On a mower's clutch arm, a flat spring leaf brakes a pulley when the arm swings back. This part joins the leaf to the arm's hub, a steel tube of 28 mm diameter that lies across the leaf. The leaf is 44 mm wide and 2.5 mm thick, held by two M6 screws spaced 22 mm apart across its width. Its lining presses with about 290 N at 124 mm from the hub's axis, measured along the leaf, and bends the leaf back toward this part. The screws can be reached only from the leaf's side. Make 300 a year, for use among dust and vibration.

The leaf bends over this part's front edge, so the part must be a firm, flat block with threads of its own.

I cut it from 10 mm S235 plate, 30 mm long and 44 mm wide to support the leaf's full width. It is welded on the hub like a flat on a round bar.

The M6 holes lie 3 mm behind the middle, 18 mm from the front edge. The load acts 124 − 15 = 109 mm beyond that edge, so each screw is pulled with 290 × 109 / 18 / 2 = 0.88 kN, which is light for an M6. With the holes in the middle the lever would be 15 mm and the pull a fifth higher.

The holes are drilled and tapped after laser cutting. At 10 mm, the plate takes the whole thread of a short screw before it meets the hub below.

The model, in FreeCAD:

```python
"""Brake seat. The origin is the middle of the face that lies on the hub, 14 mm straight out from the hub's axis; +x points along the leaf to its lining, +z to the leaf."""

import FreeCAD as App
import Part
from FreeCAD import Vector

SIDES = (1, -1)  # left, right
HEAVY = 10
LEAF_W = 44
LEAF_SEAT = 30


def holes(shape, points, d):
    """Round holes through a plate that lies on XY."""
    return shape.cut([Part.makeCylinder(d / 2, 3 * HEAVY, Vector(x, y, -HEAVY)) for x, y in points])


LEAF_SCREWS = [(-3, s * LEAF_W / 4) for s in SIDES]

part = Part.makeBox(LEAF_SEAT, LEAF_W, HEAVY, Vector(-LEAF_SEAT / 2, -LEAF_W / 2, 0))
part = part.makeFillet(2, [e for e in part.Edges if e.BoundBox.ZLength > HEAVY / 2])
part = holes(part, LEAF_SCREWS, 6)

result = part
Part.show(result)
```
